We need the lower cover of a table tennis robot that hangs on a table's end. It hides the feed motor and the main circuit board, and it carries only itself and the odd knock. 3,000 a year, indoors.

Datum: x from the robot's middle plane, y back from the table's end line, z up from the chassis plate's underside.

- M3 threads in the plate: (52, 100), (-52, 218), (52, 370), (-52, 370).
- The feed motor, 37 across, hangs to z = -68 at (-42, 123).
- The feed bowl, 132 across, stands on the plate at (-42, 130) and reaches up to z = 48.
- The board, 86 × 180, hangs 10 below the plate, centred on y = 272. Its motor drivers need air.
- The frame runs out through both ends. It is 142 wide over its screw heads and reaches down to z = -24.
- Above sits the hopper, centred on y = 215. It measures 264 × 368 outside at z = 102 and widens slightly upward. The joint should look closed.

The cover must come off from below with a screwdriver.

This is a deep, open tub that only covers, so it is moulded in ABS with 2 mm walls. The sides lean about 8° and the ends 4°, so it leaves the mould easily and widens to meet the hopper. Its rim overlaps the hopper's lower edge by 6 mm with a gap of 0.4 to 1.1 mm along the sides and ends, so the joint looks closed without a fit. At the four corners, as drawn, the gap shrinks to 0.15 mm. That is less than the 0.2 mm that the shell can shift on its screws, so it may bind there. Before the mould is cut, the rim's outer corner radius must go from 15 to 14 mm; the corners then have 0.4 to 1.5 mm.

The floor's inside lies about 20 mm below the motor. Four hollow legs rise from it to the chassis plate. They are 12.5 mm across at the top and widen downward for draft. Short M3 screws go up inside them and clamp a 2 mm floor at each leg's head, so nothing shows from the side.

Both ends are notched from 26 mm below the plate up to the rim, 144 mm wide at the bottom, so the shell slides up past the frame. Ten slots of 60 × 4 mm under the board let air in to the drivers.

CAD program (CadQuery, mm):

```python
"""Base shell. Covers feeder and board. z = 0 is its underside; the chassis plate's underside lies at z = 89.72."""

import math
import cadquery as cq

ALU_T = 2.28
CLEAR_M3 = 3.4
CHASSIS_Z = 92
CHASSIS_HALF = 66
CHASSIS_DEEP = 26
MID_Y = 215
BOARD_Y = 272
BASE_RIM, BASE_W, BASE_L = 198, 216, 346
BASE_SCREWS = [(52, 100), (-52, 218), (52, 370), (-52, 370)]
HOPPER_W = 268
HOPPER_L = 372
HOPPER_EDGE = 12


def tan(degrees):
    return math.tan(math.radians(degrees))


def tub_rim(width, length, radius, z, depth):
    rim = cq.Sketch().rect(width - 2 * depth, length - 2 * depth).vertices().fillet(radius - depth)
    return rim.moved(cq.Location((0, 0, z)))


def base_skin(depth):
    rims = [
        (BASE_W - 16, BASE_L - 16, 22, depth, 0.45 * depth),
        (BASE_W, BASE_L, 30, 8 + 0.45 * depth, depth),
        (HOPPER_W + 2.5, HOPPER_L + 2.5, HOPPER_EDGE + 3, BASE_RIM + 0.1 * depth, depth),
    ]
    return cq.Workplane("XY", origin=(0, MID_Y, 0)).placeSketch(*[tub_rim(*rim) for rim in rims]).loft(ruled=True)


def base_notches():
    """Where the posts and the chassis pass the base shell's ends."""
    low, high = CHASSIS_Z - CHASSIS_DEEP - 2, BASE_RIM + 3
    x_low, x_high = CHASSIS_HALF + 6, CHASSIS_HALF + 9
    profile = (
        cq.Sketch()
        .polygon([(x_low, low), (x_high, high), (-x_high, high), (-x_low, low), (x_low, low)])
        .vertices("<Y")
        .fillet(3)
    )
    return cq.Workplane("XZ", origin=(0, MID_Y, 0)).placeSketch(profile).extrude(HOPPER_L / 2 + 14, both=True)


def base_legs(depth):
    top = CHASSIS_Z - ALU_T - depth
    radius = 12.5 / 2 - depth
    length = top - 1 + 2 * depth
    leg = cq.Solid.makeCone(
        radius, radius + length * tan(1.5), length, cq.Vector(0, 0, top), cq.Vector(0, 0, -1)
    )
    return cq.Workplane("XY").pushPoints(BASE_SCREWS).eachpoint(lambda loc: leg.moved(loc))


result = (
    base_skin(0)
    .cut(base_skin(2))
    .cut(base_notches())
    .union(base_legs(0))
    .cut(base_legs(2))
    .copyWorkplane(cq.Workplane("XY", origin=(0, 0, CHASSIS_Z)))
    .pushPoints(BASE_SCREWS)
    .hole(CLEAR_M3, 6)
    .copyWorkplane(cq.Workplane("XY", origin=(0, BOARD_Y, 0)))
    .rarray(1, 12, 1, 10)
    .slot2D(60, 4)  # air for the drivers
    .cutBlind(3)
)
```
